At the rear end of each stator tooth the coil's wire has to turn round without touching steel, and its two ends need terminals. A circuit board is soldered onto these and rests on this piece.

Datum: core end face z = 0, motor axis x = 0, tooth along x.
- Tooth 6.3 mm wide; back of its shoe x = 25.8; slot floor about x = 34.2 at the flank. Segment 30° wide, outer radius 37.5.
- A 2 mm hole runs into the core at x = 34.7.
- Slot liners: 0.2 mm thick, on the tooth's flanks, the back of its shoe and the slot floor. Their cuffs stand 1.5 mm out of the core and must lie against this piece.
- Terminals: 1 mm pins, 7.6 long, at (34.8, −4.68) and (34.4, 6.32), from z = 1.
- Circuit board underside: z = 6.8.
- Coil: 0.83 mm wire, up to 4.3 mm high over its support, 3.4 mm near the bore.
- Rotor: radius 24.2, turning.

The pins are soldered, then all is potted. Class F heat. 360,000 a year.

Soldering heat comes straight down the pins, so I mould this in PPS-GF40 over both of them. A block 3.6 mm high on the yoke grips each pin over 2.6 mm.

The wire runs over a saddle as wide as the tooth and 2.1 mm high, with 0.8 mm rounded edges. Near the bore the coil then reaches 5.5 mm, so the inner cheek is 5.7 mm high and keeps the turns off the rotor. Its face stays at radius 24.95, clear of the rotor's 24.2.

A narrower wall on the block rises to 6.8 mm and carries the board. The pins stand on either side of it.

A slightly tapered peg, 2 mm long, drops into the core's hole and locates the piece until the wire holds it. The mould parts on the face that lies on the core, with the peg in one half and everything else in the other, so it needs no slides.

The model, in FreeCAD:

```python
"""Pin insulator. The insulator of a tooth's rear end, moulded over the coil's two pins."""

import math
import FreeCAD as App
import Part
from FreeCAD import Vector

SLOTS = 12
TOOTH_W = 6.3
TIP_BACK = 25.8
SLOT_FLOOR = 33.9
TIP_R = 0.4
PEG_D, PEG_AT, PEG_L = 2, 34.7, 2
LINER_T = 0.2
CHEEK_W = 11.2
CHEEK_H = 5.7
SADDLE_H, SADDLE_R, BOBBIN_H, BOBBIN_R, PIN_BLOCK_H, BOBBIN_WALL_W = 2.1, 0.8, 6.8, (24.95, 36.4), 3.6, 6.4
PIN_D, PIN_L, PIN_FOOT = 1, 7.6, 1
PINS_AT = [(34.8, -4.68), (34.4, 6.32)]  # for the coil's start and end

Z = Vector(0, 0, 1)


def tan(degrees):
    return math.tan(math.radians(degrees))


def turn(point, degrees):
    """A point of the XY plane, turned about the origin."""
    c, s = math.cos(math.radians(degrees)), math.sin(math.radians(degrees))
    return (point[0] * c - point[1] * s, point[0] * s + point[1] * c)


def tapered(corners, height, taper):
    """A prism on the XY plane whose sides lean in, from corners (x, y) that run anticlockwise.

    A cone rounds each inward corner, from a point at the foot.
    """
    inset, lift = height * tan(taper), Vector(0, 0, height)
    spots = [Vector(x, y, 0) for x, y in corners]
    count = len(spots)
    normals = []  # of the sides, into the prism
    for k in range(count):
        along = (spots[(k + 1) % count] - spots[k]).normalize()
        normals.append(Vector(-along.y, along.x, 0))

    faces, ends, arcs = [], [], []
    for k, spot in enumerate(spots):
        before, after = normals[k - 1], normals[k]
        if before.cross(after).z > 0:
            top = spot + lift + (before + after) * (inset / (1 + before.dot(after)))
            ends.append((top, top))
            arcs.append(None)
        else:
            enter, leave = spot + lift + before * inset, spot + lift + after * inset
            middle = spot + lift + (before + after).normalize() * inset
            ends.append((enter, leave))
            arcs.append(Part.Arc(enter, middle, leave).toShape())
            side = Part.LineSegment(spot, enter).toShape()
            faces.append(side.revolve(spot, Vector(0, 0, -1), math.degrees(before.getAngle(after))))

    rim = []
    for k in range(count):
        following = (k + 1) % count
        leave, enter = ends[k][1], ends[following][0]
        if arcs[k]:
            rim.append(arcs[k])
        rim.append(Part.LineSegment(leave, enter).toShape())
        faces.append(Part.Face(Part.makePolygon([spots[k], spots[following], enter, leave, spots[k]])))
    faces.append(Part.Face(Part.makePolygon(spots + spots[:1])))
    faces.append(Part.Face(Part.Wire(rim)))
    return Part.Solid(Part.Shell(faces))


def round_cone(radius, height, spread):
    """A cone about the origin's Z axis, with its seam on -X."""
    return Part.makeCone(radius, radius + spread, height).rotated(Vector(0, 0, 0), Z, 180)


def at_joint(along, off=0):
    """A point of a segment's +Y side: so far out along the joint with its neighbour, and so far short of it."""
    return turn((along, -off), 180 / SLOTS)


def floor_corner(inset=0):
    """Where the tooth's flank meets the slot's floor; inset leaves room for the liner."""
    flank, half = TOOTH_W / 2 + inset, math.radians(180 / SLOTS)
    return (SLOT_FLOOR - inset - flank * math.sin(half)) / math.cos(half), flank


def mirrored(half):
    """An outline that is symmetric about X, from its +Y half."""
    return [(x, -y) for x, y in reversed(half)] + list(half)


def make_tooth_insulator():
    # It has the steel's outline, so that the liners' cuffs lie against it
    (inner, outer), (root, flank) = BOBBIN_R, floor_corner()

    # The saddle that the wire runs over
    saddle = Part.makeBox(root - TIP_BACK + 0.5, 2 * flank, SADDLE_H, Vector(TIP_BACK - 0.2, -flank, 0))
    saddle = saddle.makeFillet(SADDLE_R, [e for e in saddle.Edges
                                          if e.CenterOfMass.z > SADDLE_H - 0.01 and e.BoundBox.XLength > 1])

    # The cheek at the bore, which keeps the end turns off the rotor
    step = TOOTH_W / 2 - TIP_R
    cheek = tapered(mirrored([(TIP_BACK + LINER_T, step), (TIP_BACK, step),
                              (TIP_BACK, CHEEK_W / 2), (TIP_BACK - 3, CHEEK_W / 2)]), CHEEK_H, 0.6)
    cheek = cheek.cut(round_cone(inner, CHEEK_H, CHEEK_H * tan(0.6)))

    # The block on the yoke, and the outer cheek, which at the rear carries the ring board
    block = tapered(mirrored([at_joint(40, 0.1), at_joint(SLOT_FLOOR, 0.1), (root, flank)]), PIN_BLOCK_H, 0.6)
    block = block.common(round_cone(outer, PIN_BLOCK_H, -PIN_BLOCK_H * tan(0.6)))
    wall = tapered(mirrored([(root + 0.9 + 0.7, BOBBIN_WALL_W / 2), (root + 0.9 - 0.7, BOBBIN_WALL_W / 2)]),
                   BOBBIN_H - PIN_BLOCK_H, 1)
    wall.translate(Vector(0, 0, PIN_BLOCK_H))

    peg = Part.makeCone(PEG_D / 2 - 0.08, PEG_D / 2 - 0.03, PEG_L, Vector(PEG_AT, 0, -PEG_L))

    insulator = saddle
    for piece in (cheek, block, wall, peg):
        insulator = insulator.fuse(piece).removeSplitter()
    return insulator


PIN_PLACES = [Vector(x, y, PIN_FOOT) for x, y in PINS_AT]


def wire_pin(diameter, length):
    pin = Part.makeCylinder(diameter / 2, length)
    return pin.makeChamfer(0.15, [e for e in pin.Edges if isinstance(e.Curve, Part.Circle)])


def make_coil_pin():
    return wire_pin(PIN_D, PIN_L)


body, pin = make_tooth_insulator(), make_coil_pin()
for place in PIN_PLACES:
    body = body.cut(pin.translated(place))

result = body.removeSplitter()
Part.show(result)
```
